Yearly need: 300, one for each laser welding head. The part hangs the filler wire's guide block under a clamp on the nozzle and lets the fitter set its height.

- Clamp: 20 mm high, with a 6 mm hole and a flat-pointed M4 set screw (ISO 4026) at mid-height.
- Guide block: 15 mm high, with its top 7 mm below the clamp, a 6 mm hole and a flat-pointed M3 set screw (ISO 4026).
- The block must go down by at least 20 mm with the clamp still gripping over its full height.
- Free space above the clamp: 45 mm.
- The wire leaves 36 mm below the clamp. A knock there should not bend the part easily.
- It slides by hand, must not seize, and stands in heat and spatter.

A plain round pin is enough: 303 stainless, turned to length and ground. It doesn't rust, and the ground surface slides in the aluminium holes.

The diameter is 5.96 mm, which leaves 0.04 mm of play in the 6 mm holes. The length is 66 mm: 15 in the block, 7 between, 20 in the clamp and 24 above it. Those 24 mm are the downward travel. Both ends have 0.5 mm chamfers to find their holes.

There are no flats or grooves for the set screws, since they would fix the height and the angle at steps. The screws' flat points press only a shallow mark into the pin. Cup points must not be fitted: they raise burrs, which can jam in 0.04 mm of play. At the clamp's lower edge the section modulus is 20.8 mm³. With a yield near 205 MPa it takes 205 × 20.8 / 36 = 118 N at the wire's exit before it stays bent, and 71 N with the block fully lowered.

The part in build123d (millimetres):

```python
"""Wire rod, upright along z, which is 0 at the robot's tool face: the clamp reaches from -230 to -210, the guide block from -252 to -237.

WIRE_ROD's x and y are the rod's place beside the laser beam; the part itself is built on the z axis.
"""

import math
from collections import namedtuple
from types import SimpleNamespace as Sizes
from build123d import *

PILOT_PLAY = 0.04  # off a pilot's diameter
LEAD_IN = 0.5
Arc = namedtuple("Arc", "r z radius")  # reached along an arc; a positive radius turns left


def eased(points):
    """Corners given as (r, z, c) become chamfers of c."""
    out = []
    for k, p in enumerate(points):
        if len(p) == 3 and not isinstance(p, Arc):
            for q in (points[k - 1], points[(k + 1) % len(points)]):
                run = math.dist(p[:2], q[:2])
                out.append((p[0] + (q[0] - p[0]) * p[2] / run, p[1] + (q[1] - p[1]) * p[2] / run))
        else:
            out.append(p)
    return out


def half_section(points):
    """The sketch that is revolved about z."""
    points = eased(points)
    with BuildSketch(Plane.XZ) as sketch:
        with BuildLine():
            for a, b in zip(points, points[1:] + points[:1]):
                if isinstance(b, Arc):
                    RadiusArc(a[:2], b[:2], -b.radius)
                else:
                    Line(a[:2], b[:2])
        make_face()
    return sketch.sketch


WIRE_ROD = Sizes(x=-19, y=-9, d=6, top=-186, bottom=-252)


def wire_rod_section():
    r = (WIRE_ROD.d - PILOT_PLAY) / 2
    return [(0, WIRE_ROD.bottom), (r, WIRE_ROD.bottom, LEAD_IN), (r, WIRE_ROD.top, LEAD_IN), (0, WIRE_ROD.top)]


points = wire_rod_section()

with BuildPart() as part:
    revolve(half_section(points), Axis.Z)

result = part.part
```
